Two fixed axles run across our pool cleaner, one at each end, so we need 40,000 a year. Each holds a left and a right stack of roller, wheel and cap together. Taking the middle of the machine as zero, a support 10 mm wide holds the axle at the centre. The rollers' inner ends turn on it from 5.5 to 18 mm out on each side, at 52 rpm, with about 28 N on each when the machine is set down full of water. The wheels have bearings of their own. The stacks' outer faces lie 198 mm out and need 0.3 mm of end play. Behind the side covers there is room to 214 mm. Bores will be made to suit your diameter, up to 9 mm. A dealer must be able to release the stacks with hand tools. The water is chlorinated and sandy.

Strength hardly matters: 28 N about 7 mm from the support gives 4 MPa in an 8 mm rod. Corrosion, wear and cost decide instead. I take drawn 316 bar of 5/16 inch, 7.94 mm, and use its surface as it comes, so only the ends are machined.

Each end is faced, chamfered 0.5 mm and grooved for a standard 6 mm E-clip, which a dealer can prise off with a screwdriver. A thread and nut would cost more and could seize with sand.

The groove's inner face lies 199.9 mm from the middle: 198 for the stack, 1.6 for a washer and 0.3 of play. The groove is 0.9 mm wide for a 0.7 mm clip. Another 3 mm beyond its inner face brings the length to 405.8 mm. Both ends are alike, so the axle goes in either way round.

The part in build123d (millimetres):

```python
"""Axle."""

from build123d import *

SKIN = 2.5
AXLE_D = 7.94
WHEEL_END = 195.5


def outline(points):
    """A closed outline: (u, v) is a corner, (u, v, r) a rounded one, (u, v, "arc") a point on an arc between its neighbours."""
    corners = [k for k, p in enumerate(points) if p[-1] != "arc"]
    with BuildSketch() as sketch:
        with BuildLine():
            for k, nxt in zip(corners, corners[1:] + corners[:1]):
                via = points[(k + 1) % len(points)]
                ThreePointArc(points[k][:2], via[:2], points[nxt][:2]) if via[-1] == "arc" else Line(points[k][:2], points[nxt][:2])
        make_face()
        for u, v, r in (points[k] for k in corners if len(points[k]) == 3):
            fillet(sketch.vertices().sort_by_distance((u, v, 0))[0], r)
    return sketch.sketch


def turned(profile):
    """A profile of (radius, z) revolved about Z."""
    return Solid.revolve((Plane.XZ * outline(profile)).face(), 360, Axis.Z)


CLIP_Y = WHEEL_END + SKIN + 0.3 + 1.6
AXLE_END, CLIP_GROOVE = CLIP_Y + 3, (6, 0.9)

# Drawn bar with a groove for an E-clip DIN 6799-6 at each end
r, end, root, lip = AXLE_D / 2, AXLE_END, CLIP_GROOVE[0] / 2, CLIP_Y + CLIP_GROOVE[1]
with BuildPart() as axle:
    half = [(0, end), (r - 0.5, end), (r, end - 0.5), (r, lip), (root, lip), (root, CLIP_Y), (r, CLIP_Y)]
    add(turned(half + [(u, -v) for u, v in half[::-1]]))

result = axle.part
```
